Two of these plates form the sides of a robot's lifting arm, 40 a year. With the arm's pivot as origin and the x axis through the 8 mm lift pin at (149, 0), the gripper's wrist lies at (843.5, -241.3) mm; tubes with 21.6 mm spigots join the plates at pivot and wrist. At the arm's lowest position the top edge of a wall stands at (411, -97), and the arm must pass above it. An 8 mm stop pin on the gripper circles the wrist at 21.5 mm radius and must be stopped at -96° and -46° from the x axis. The wrist carries 108 N, and lifting it takes up to 1,000 N at the lift pin. Dust, ammonia and hosing are normal.

A straight plate from pivot to wrist would pass x = 411 at -118, below the wall's edge. The plate therefore runs level for 641 mm and then bends down 50° for 315. Its lower edge clears the wall by 66 mm.

I laser-cut it from 6 mm 6061-T6, 62 mm deep. The bend is cut into the outline, so no fold weakens it. At the lift pin the load's lever is at most 735 mm: 79 N m over two plates gives about 10 MPa beside the hole.

The stop pin runs in an arc slot 9.2 mm wide, with 0.6 of play each side for weld distortion and coating. It leaves 5.9 mm of metal toward the wrist's hole and 4.9 to the rim. The lift pin's hole is reamed through both plates after welding. Five 6 mm holes stay free.

CAD program (CadQuery, mm):

```python
"""Boom plate."""

import math
import cadquery as cq

PLATE = 6
PIN_D = 8
BOOM_DEPTH = 62
BOOM_SLOPE = 6
UPPER_ARM = 641
KNEE = 50
FOREARM = 315
LEVER = 149
WRIST_RANGE = (-12, 38)
STOP_R = 21.5
STOP_ROOM = 0.6  # on each side of the stop pin, so that it swings free in the welded and coated boom
UPPER_HOLES, FORE_HOLES, TIE_HOLE = (227, 452, 607), (107, 216), 6
HUB_SPIGOT = 22


def polar(radius, angle, centre=(0, 0)):
    return centre[0] + radius * math.cos(math.radians(angle)), centre[1] + radius * math.sin(math.radians(angle))


TIP = polar(FOREARM, -KNEE, (UPPER_ARM, 0))


def on_forearm(distance):
    return polar(distance, 180 - KNEE, TIP)


half = BOOM_DEPTH / 2
bend = math.tan(math.radians(KNEE / 2))
shift, past = half * bend, polar(half, -KNEE, TIP)
inner, outer = (UPPER_ARM - shift, -half), (UPPER_ARM + shift, half)
inner_cut, outer_cut = 30 * bend, 45 * bend

plate = (
    cq.Workplane("XY")
    .moveTo(0, -half)
    .lineTo(inner[0] - inner_cut, -half)
    .tangentArcPoint(polar(inner_cut, -KNEE, inner), relative=False)
    .lineTo(*polar(half, -KNEE - 90, TIP))
    .threePointArc(past, polar(half, 90 - KNEE, TIP))
    .lineTo(*polar(outer_cut, -KNEE, outer))
    .tangentArcPoint((outer[0] - outer_cut, half), relative=False)
    .lineTo(0, half)
    .threePointArc((-half, 0), (0, -half))
    .close()
    .pushPoints([(0, 0), TIP])
    .circle(HUB_SPIGOT / 2)
    .pushPoints([(LEVER, 0)])
    .circle(PIN_D / 2)
    .pushPoints([(s, 0) for s in UPPER_HOLES] + [on_forearm(s) for s in FORE_HOLES])
    .circle(TIE_HOLE / 2)
    .extrude(PLATE)
)

# The stop pin's slot ends the wrist's swing
overrun = math.degrees(STOP_ROOM / STOP_R)
swing = WRIST_RANGE[0] + overrun, 0, WRIST_RANGE[1] - overrun
first, middle, last = (BOOM_SLOPE - 90 + angle for angle in swing)
slot_r = PIN_D / 2 + STOP_ROOM
slot = (
    cq.Workplane("XY")
    .moveTo(*polar(STOP_R - slot_r, first, TIP))
    .threePointArc(polar(STOP_R - slot_r, middle, TIP), polar(STOP_R - slot_r, last, TIP))
    .threePointArc(polar(slot_r, last + 90, polar(STOP_R, last, TIP)), polar(STOP_R + slot_r, last, TIP))
    .threePointArc(polar(STOP_R + slot_r, middle, TIP), polar(STOP_R + slot_r, first, TIP))
    .threePointArc(polar(slot_r, first - 90, polar(STOP_R, first, TIP)), polar(STOP_R - slot_r, first, TIP))
    .close()
    .extrude(PLATE)
)

result = plate.cut(slot)
```
